Your part joins a linear axis's rails and belt to the carriage above a fixed cover. One per machine, 20 a year. Datum: mid-length, centreline, mounting face (x, y, z).

- Four risers, 50.5 x 44, end at z = 70, x ±70, y ±78. M5 screws, 36 x 32 apart, go down through them.
- Belt jaws, 45 x 68, sit at z = 78, x ±35, with M5 screws ±14 and ±27 from their centres.
- The cover reaches y ±97, from z = 101 to 128. Base walls fill y 101 to 110 up to z = 72.
- The carriage plate lies at z = 135: M6 at x ±55 and ±107, y ±108; 6 mm dowels at x 0, y ±108.
- Shock absorber blocks hang from M6 screws at (54, 41), (74, 41) and diagonally opposite.
- At full travel, idler cheeks come to x = 98, up to z = 91.
- A sensor flag needs M4 at x ±29, z = 87, on the near side.

Belt force 1,040 N, absorber 1.4 kN.

The saddle has to get round the cover without touching it, so its section is a low tray with a raised wing on each side. I mill it in one piece from 6061-T6, 230 mm long and 232 mm wide.

The floor is 8 mm thick, which puts the belt jaws at z = 78. Over the risers it steps up to 22 mm, and the M5 heads sink 10 mm into that. The wings are 16 mm wide and start at y = 100: 3 mm outside the cover, and 8 mm above the base walls. They rise to z = 135 and take the M6 threads, 15 mm deep, and the dowels.

At each end the middle is cut back to x = ±96, which leaves 2 mm to the idler cheeks at full travel. The wings keep their full length for the outer screws. Two windows between the risers take out weight.

The part in CadQuery (millimetres):

```python
"""Saddle. Its underside lies on z = 0 here, which is z = 70 in the brief; x and y are the brief's."""

import cadquery as cq

PITCH = {3: 0.5, 4: 0.7, 5: 0.8, 6: 1, 8: 1.25}
TAP_DRILL = {3: 2.5, 4: 3.3, 5: 4.2, 6: 5, 8: 6.8}
CLEARANCE = {3: 3.4, 4: 4.5, 5: 5.5, 6: 6.6, 8: 9}
COUNTERBORE = {3: 6.2, 4: 7.8, 5: 9.5, 6: 11}
DOWEL_D = 6
GUIDE_ALONG, GUIDE_ACROSS = 36, 32
RAIL_Y = 78
IDLER_GAP = 68
IDLER_CHEEK_T = 14
SADDLE_L = 230
SADDLE_W = 232
SADDLE_Z = 70
SADDLE_TOP = 135
SADDLE_FLOOR, SADDLE_STEP, SADDLE_CHANNEL, WING_T, WING_Z = 8, 22, 108, 16, 80
RUNNERS = [(x, s * RAIL_Y) for x in (-70, 70) for s in (1, -1)]
RUNNER_SINK, SADDLE_NOTCH, SADDLE_WINDOW = 10, 96, ((-44, 44), (50, 96))
WING_Y = (SADDLE_W - WING_T) / 2
WING_SCREWS = [(x, s * WING_Y) for x in (-107, -55, 55, 107) for s in (1, -1)]
WING_DOWELS = [(0, s * WING_Y) for s in (1, -1)]
CLAMP_X = 35
CLAMP_SCREWS = [(x, y) for x in (-14, 14) for y in (-27, 27)]
TRAVEL_FLAG, TRAVEL_FLAG_Z = (29, 27), 87  # half the pitch of its screws, and the reach of its blade
BUFFER_Y = (IDLER_GAP + IDLER_CHEEK_T) / 2
BUFFER_SCREWS = (54, 74)


def both(half):
    return (-half, half)


def level(z):
    return cq.Workplane("XY", origin=(0, 0, z))


def rounded(x, y, radius, height):
    """An upright block with rounded corners, from and to in x and y."""
    return (
        cq.Workplane("XY")
        .center(sum(x) / 2, sum(y) / 2)
        .rect(x[1] - x[0], y[1] - y[0])
        .extrude(height)
        .edges("|Z")
        .fillet(radius)
    )


def runner_holes(centres):
    return [(x + a, y + b) for x, y in centres for a in both(GUIDE_ALONG / 2) for b in both(GUIDE_ACROSS / 2)]


SADDLE_CLAMP_SCREWS = [(x + c, y) for c in both(CLAMP_X) for x, y in CLAMP_SCREWS]

top, inner = SADDLE_TOP - SADDLE_Z, SADDLE_W / 2 - WING_T
half_profile = [
    (inner, 0),
    (inner, WING_Z - SADDLE_Z),
    (SADDLE_W / 2, WING_Z - SADDLE_Z),
    (SADDLE_W / 2, top),
    (inner, top),
    (inner, SADDLE_STEP),
    (SADDLE_CHANNEL / 2, SADDLE_STEP),
    (SADDLE_CHANNEL / 2, SADDLE_FLOOR),
]
profile = half_profile + [(-y, z) for y, z in reversed(half_profile)]

window = rounded(*SADDLE_WINDOW, 11, SADDLE_STEP)
notch = rounded((SADDLE_NOTCH, SADDLE_L), both(SADDLE_WINDOW[1][1]), 11, SADDLE_STEP)  # room for the idler

part = (
    cq.Workplane("YZ")
    .polyline(profile)
    .close()
    .extrude(SADDLE_L / 2, both=True)
    .cut(window)
    .cut(window.mirror("XZ"))
    .cut(notch)
    .cut(notch.mirror("YZ"))
)

part = (
    part.copyWorkplane(level(SADDLE_FLOOR))
    .pushPoints([(s * x, s * BUFFER_Y) for s in (1, -1) for x in BUFFER_SCREWS])
    .hole(CLEARANCE[6], SADDLE_FLOOR)
    .copyWorkplane(level(SADDLE_STEP))
    .pushPoints(runner_holes(RUNNERS))
    .cboreHole(CLEARANCE[5], COUNTERBORE[5], RUNNER_SINK, SADDLE_STEP)
    .copyWorkplane(level(SADDLE_FLOOR))
    .pushPoints(SADDLE_CLAMP_SCREWS)
    .hole(5, SADDLE_FLOOR)
    .copyWorkplane(level(top))
    .pushPoints(WING_SCREWS)
    .cboreHole(TAP_DRILL[6], 6, 15, 15 + 2 * PITCH[6])
    .copyWorkplane(level(top))
    .pushPoints(WING_DOWELS)
    .hole(DOWEL_D, 12)
    .copyWorkplane(cq.Workplane("XZ", origin=(0, -SADDLE_W / 2, 0)))
    .pushPoints([(x, TRAVEL_FLAG_Z - SADDLE_Z) for x in both(TRAVEL_FLAG[0])])
    .cboreHole(TAP_DRILL[4], 4, 8, 8 + 2 * PITCH[4])
)

result = part
```
